Two ASA shells, each 2.5 mm thick, form the pod of an unmanned aircraft. They meet edge to edge along each side, and this part joins them from inside.

- Datum: y aft from the nose, z up from the ground. The seam lies at z 595.
- Outside half width of the pod at the seam: 127 mm at y 400, 159 at 600, 188 at 900, 200 at 1200, 202 at 1450, 185 at 1740, 155 at 1825, 129 at 1860.
- Both shells lean inward by 1.5° away from the seam.
- A ring fills the nose up to y 272. The rear cap starts at y 1825 and must be joined too.
- A 6 mm thick ASA rail is bonded to the part's inner face at z 595.
- Shear along the seam: up to 2 N/mm in a nose-wheel landing.
- Surfaces reach 65 °C. 24 a year, left and right alike.

The strap is ASA because its neighbours are. An aluminium one 1,574 mm long would lag the shells by about 4.7 mm over 45 K and load the glue all the way along.

It is a strip 26 mm high and 2 mm thick, so each shell gets a 13 mm lap. At 2 N/mm that puts only 0.15 MPa into the bond; the width is there for trimming errors and easy gluing.

The strip is routed from sheet, as a laser would melt the edges of ASA and give off hydrogen cyanide, and bent hot over a form. Its plan is a chain of straight runs and arcs that follows the inside of the shells, with each arc as large as the runs allow. It stands upright and is set to the narrower of the shells' widths at its two edges, so it fits without a twist. It starts at y 276, clear of the nose ring, and ends at y 1850, 25 mm inside the rear cap. Being symmetric about the seam, one part turned over serves the other side.

The model, in build123d:

```python
"""Seam strap; z = 0 is the seam, 595 above the ground. Of the shells' own plastic, as the rail is, so that all grow alike in the sun; it is bent hot over a form"""

import math
from functools import cache
from build123d import *

POD_ROWS = [
    (6, 16, 579, 611, 2, 2),
    (20, 26, 566, 625, 2, 2),
    (60, 44, 541, 654, 2, 2),
    (140, 70, 503, 702, 2, 2.1),
    (250, 97, 468, 756, 2, 2.3),
    (400, 127, 444, 817, 2.1, 2.7),
    (600, 159, 433, 880, 2.2, 3.2),
    (900, 188, 428, 940, 2.4, 3.6),
    (1200, 200, 422, 977, 3, 3.8),
    (1450, 202, 414, 995, 4.4, 4),
    (1620, 199, 405, 993, 5, 4),
    (1740, 185, 403, 987, 5, 4),
    (1825, 155, 408, 980, 5, 3.6),
    (1860, 129, 413, 972, 4.6, 3.4),
    (1885, 98, 420, 962, 4.2, 3.2),
    (1900, 66, 427, 950, 4, 3),
]
WAIST = 595  # the widest line, where the two shells meet
POD_WALL, POD_DRAFT = 2.5, 1.5
POD_END = POD_ROWS[-1][0]
SEAM_STRAP, SEAM_STRAP_Y, STRAP_BOND = (26, 2), (276, 1850), 0.25  # inside the waist; it laps each shell by half its width
X = Vector(1, 0, 0)
Z = Vector(0, 0, 1)


def tan(degrees):
    return math.tan(math.radians(degrees))


@cache
def pod_row(y):
    """The row at any station, on curves through the given rows that never overshoot them."""
    k = max(0, min(sum(row[0] <= y for row in POD_ROWS) - 1, len(POD_ROWS) - 2))
    span = POD_ROWS[k + 1][0] - POD_ROWS[k][0]
    t = (y - POD_ROWS[k][0]) / span

    def slope(i, column):
        pairs = [(a, b) for a, b in zip(POD_ROWS, POD_ROWS[1:])][max(i - 1, 0) : i + 1]
        rates = [(b[column] - a[column]) / (b[0] - a[0]) for a, b in pairs]
        runs = [b[0] - a[0] for a, b in pairs]
        first, second = 2 * runs[-1] + runs[0], runs[-1] + 2 * runs[0]
        return (first + second) / (first / rates[0] + second / rates[-1]) if rates[0] * rates[-1] > 0 else 0

    weights = (1 + 2 * t) * (1 - t) ** 2, t * (1 - t) ** 2 * span, t * t * (3 - 2 * t), t * t * (t - 1) * span
    return [sum(w * v for w, v in zip(weights, (POD_ROWS[k][c], slope(k, c), POD_ROWS[k + 1][c], slope(k + 1, c)))) for c in range(1, 6)]


def pod_level(x, y, z):
    """1 on the skin, less inside it."""
    half, belly, crown, above, below = pod_row(y)
    high, power = (crown - WAIST, above) if z >= WAIST else (WAIST - belly, below)
    rise = abs(z - WAIST)
    return (abs(x / (half - rise * tan(POD_DRAFT))) ** power + (rise / high) ** power) ** (1 / power)


def pod_slope(x, y, z, step=0.05):
    return [(pod_level(x + a, y + b, z + c) - pod_level(x - a, y - b, z - c)) / (2 * step) for a, b, c in ((step, 0, 0), (0, step, 0), (0, 0, step))]


def pod_depth(x, y, z):
    """How far a point near the skin lies inside it."""
    return (1 - pod_level(x, y, z)) / (math.hypot(*pod_slope(x, y, z)) or 1e-9)


def crossing(test, inside, outside):
    """Where test() stops being true, between two values."""
    for _ in range(24):
        middle = (inside + outside) / 2
        inside, outside = (middle, outside) if test(middle) else (inside, middle)
    return inside


def pod_point(start, way, inset=0, reach=480):
    """Where a ray from inside the pod meets the skin, or a surface so far inside it."""
    (x, y, z), (a, b, c) = Vector(start), Vector(way).normalized()
    far = crossing(lambda s: y + b * s <= POD_END + 1 - inset and pod_depth(x + a * s, y + b * s, z + c * s) > inset, 0, reach)
    return Vector(x + a * far, y + b * far, z + c * far)


def waist(y):
    """Half the width inside the shells, at the edges of the seam's strap."""
    return min(pod_point((0, y, WAIST + up * SEAM_STRAP[0] / 2), X, POD_WALL + STRAP_BOND).X for up in (1, -1))


@cache
def seam_bends():
    """Corners of a line of tangents to the waist, from end to end, and the radius with which each is rounded."""
    (front, rear), touch = SEAM_STRAP_Y, (330, 400, 500, 600, 750, 900, 1050, 1200, 1450, 1540, 1620, 1680, 1710, 1740, 1760, 1780, 1805, 1825, 1838)
    lines = [(Vector(waist(y), y), Vector(waist(y + 1) - waist(y - 1), 2).normalized()) for y in (front, *touch, rear)]
    meets = [a + u * ((b - a).cross(v).Z / u.cross(v).Z) for (a, u), (b, v) in zip(lines, lines[1:])]
    reach = [min((meet - a).length, (meet - b).length) - SEAM_STRAP[1] for meet, (a, _), (b, _) in zip(meets, lines, lines[1:])]
    return [lines[0][0], *meets, lines[-1][0]], [math.floor(far / tan(u.get_angle(v) / 2)) for far, (_, u), (_, v) in zip(reach, lines, lines[1:])]


def seam_line(inset=0):
    """The outside of the strap seen from above, or a line so far inside it, as runs of two points and arcs of three."""
    points, radii = seam_bends()
    ways = [(b - a).normalized() for a, b in zip(points, points[1:])]
    inward, runs = [Z.cross(way) for way in ways], []
    start = points[0] + inward[0] * inset
    for k, (corner, radius) in enumerate(zip(points[1:], radii)):
        centre = corner - ways[k] * radius * tan(ways[k].get_angle(ways[k + 1]) / 2) + inward[k] * radius
        arc = [centre - way.normalized() * (radius - inset) for way in (inward[k], inward[k] + inward[k + 1], inward[k + 1])]
        runs, start = [*runs, [start, arc[0]], arc], arc[-1]
    return [*runs, [start, points[-1] + inward[-1] * inset]]


def seam_edges(inset=0):
    return [Edge.make_line(*run) if len(run) == 2 else Edge.make_three_point_arc(*run) for run in seam_line(inset)]


outer, inner = seam_line(), seam_line(SEAM_STRAP[1])
ends = [Edge.make_line(outer[k][k], inner[k][k]) for k in (0, -1)]
with BuildPart() as strap:
    extrude(Face(Wire([*seam_edges(), *seam_edges(SEAM_STRAP[1]), *ends])), SEAM_STRAP[0] / 2, dir=Z, both=True)

result = strap.part
```
